Two parallel rails form the sprung arm that carries one drive wheel of a greenhouse robot. Design the rail; one pattern should serve inner and outer positions on both sides of the robot, 200 pieces a year.

Datum x = 0 is above the wheel shaft. Steel plates are welded across the rail ends at x = ±191.5. There is 40 mm of height between the bearing pad below and the spring seat above. M10 bearing bolts at x = ±52.5 poke about 1 mm up through the pad. An upright M10 stop rod at x = −140 shifts up to 8.7 mm either way along x as the arm swings.

The chain case takes M5 screws on top at x = −30 and 95 and underneath at 95. On the robot's other side the pattern is turned half round.

Worst load: 3,300 N upward at x = 0, held at x = −140 and at the pivot, x = 210.

The load bends the rail like a beam: 3,300 × 140 × 210 / 350 = 277 N m. A 40 × 40 × 2 mm S235 tube fills the given height and has a section modulus of about 3,470 mm³, so it sees about 80 MPa. It is sawn to 383 mm and welded between the end plates.

All other features are holes, drilled in a jig:

- 13 mm in the underside at ±52.5 clears the bolt tips.
- 30 mm through both walls at −140 leaves 10 mm each side of the rod, so 1.3 mm remains at the end of its 8.7 mm shift.
- 7 mm holes take M5 rivet nuts, since the wall is too thin to tap. They sit on top at ±30 and ±95 and below at ±95, which covers both chain-case patterns.

A few holes stay unused in each position, but there is only one rail to make and stock.

The part in OpenSCAD (millimetres):

```openscad
// Swing rail. x = 0 lies over the drive shaft.

$fn = 96;
eps = 0.01;

BLOCK_PITCH = 105;
TUBE = 40;
WALL = 2;
TUBE_CORNER = 4;
REAR_EAR_X = 95;
HOOD_EAR_X = [-30, 95];
PIVOT_X = 210;
SWING_END = 6;
PIVOT_TUBE = [25, 4];
SWING_HALF = PIVOT_X - PIVOT_TUBE[0] / 2 - SWING_END;
SPRING_X = -140;
ROD_WAY = 30;
RIVET_NUT_HOLE = 7;  // M5
UP = 0;
DOWN = 180;
BOTH = [-1, 1];

// Holes into the tube from its upper or lower face.
module drill(xs, way, d, depth) {
    for (x = xs)
        translate([x, 0, 0])
            rotate([way, 0, 0])
                translate([0, 0, TUBE / 2 - depth - eps])
                    cylinder(d = d, h = depth + 2 * eps);
}

module rounded_rectangle(width, height, r) {
    offset(r = r)
        square([width - 2 * r, height - 2 * r], center = true);
}

module hollow_section(width, height, wall) {
    difference() {
        rounded_rectangle(width, height, TUBE_CORNER);
        rounded_rectangle(width - 2 * wall, height - 2 * wall, TUBE_CORNER - wall);
    }
}

module drill_for_rivet_nuts() {
    drill(HOOD_EAR_X, UP, RIVET_NUT_HOLE, WALL);
    drill([REAR_EAR_X], DOWN, RIVET_NUT_HOLE, WALL);
}

module rail() {
    difference() {
        rotate([90, 0, 90])
            linear_extrude(height = 2 * SWING_HALF, center = true)
                hollow_section(TUBE, TUBE, WALL);
        drill([for (s = BOTH) s * BLOCK_PITCH / 2], DOWN, 13, WALL);  // room for the bearing bolts' tips
        drill([SPRING_X], UP, ROD_WAY, TUBE);  // the stop rod passes here in the outer rails; it drains the inner ones
        drill_for_rivet_nuts();  // for the right chain case; only the outer rails get nuts
        rotate([0, 0, 180]) drill_for_rivet_nuts();  // for the left one
    }
}

rail();
```
